- Seats a two-blade propeller on the rotor of a drone's lift motor. 60 a year.
- Datum: the rotor's flat seat, 64 mm in diameter, and its axis. A 20 mm spigot rises 16 mm from the seat.
- Six M6 bolts on a 50 mm circle pass down through a cap, the propeller and this part into the rotor.
- The propeller's root is a block 104 mm long, 63.4 mm wide and 29 mm thick, with the same holes and a 20 mm bore. The blades leave at its two ends.
- The cap is a flat disc of 112 mm diameter.
- Loads: 700 N of thrust and 55 N m of torque, at up to 2700 rpm.
- The bolts' force must reach the propeller, not bypass it.
- Rain, sun and dust. The hub should be easy to see.

Clamping is what drives the propeller. At a radius of 25 mm, 55 N m is 2.2 kN; with a friction of 0.15 the six bolts need about 2.4 kN each, which is easy for M6. A 6 mm floor carries the root and centres on the spigot.

Around it stands a 6 mm wall, 112 mm across to match the cap. A 64 mm way is milled through it for the blades. The wall's cut ends lie 0.3 mm from the root's sides, so if the clamp ever slipped, the propeller would turn only until it met them.

Floor and root together are 35 mm high, and the wall stops at 34.5 mm. That 0.5 mm makes the cap press on the propeller first. The cup is turned and bored from 6061-T6, which keeps it concentric, then milled and anodised red.

The part in CadQuery (millimetres):

```python
"""Hub cup."""

import cadquery as cq

SPIGOT_D = 20
HUB_D = 112
HUB_H = 35
HUB_FLOOR = 6
HUB_WALL = 6
HUB_SLOT = 64
HUB_EDGE = 1.5
HUB_NIP = 0.5  # the cup's wall ends short of the cap, so the bolts clamp the propeller
HUB_PCD, HUB_BOLTS = 50, 6  # propeller flange: 6 x M6 on 50
CLEAR = {3: 3.2, 4: 4.5, 5: 5.5, 6: 6.6, 8: 9, 12: 12.5}


def turned(*points):
    """Revolves the outline (radius, z) about z."""
    return cq.Workplane("XZ").polyline(points).close().revolve(360, (0, 0, 0), (0, 1, 0))


HUB_RIM = HUB_H - HUB_NIP

r = HUB_D / 2
floor = cq.Workplane("XY", origin=(0, 0, HUB_FLOOR))
slot = floor.box(2 * HUB_D, HUB_SLOT, HUB_H, centered=(True, True, False))

cup = (
    turned((SPIGOT_D / 2, 0), (r - HUB_EDGE, 0), (r, HUB_EDGE), (r, HUB_RIM), (r - HUB_WALL, HUB_RIM), (r - HUB_WALL, HUB_FLOOR), (SPIGOT_D / 2, HUB_FLOOR))
    .cut(slot)  # the blades leave here
    .copyWorkplane(floor)
    .polarArray(HUB_PCD / 2, 0, 360, HUB_BOLTS)
    .hole(CLEAR[6])
)

result = cup
```
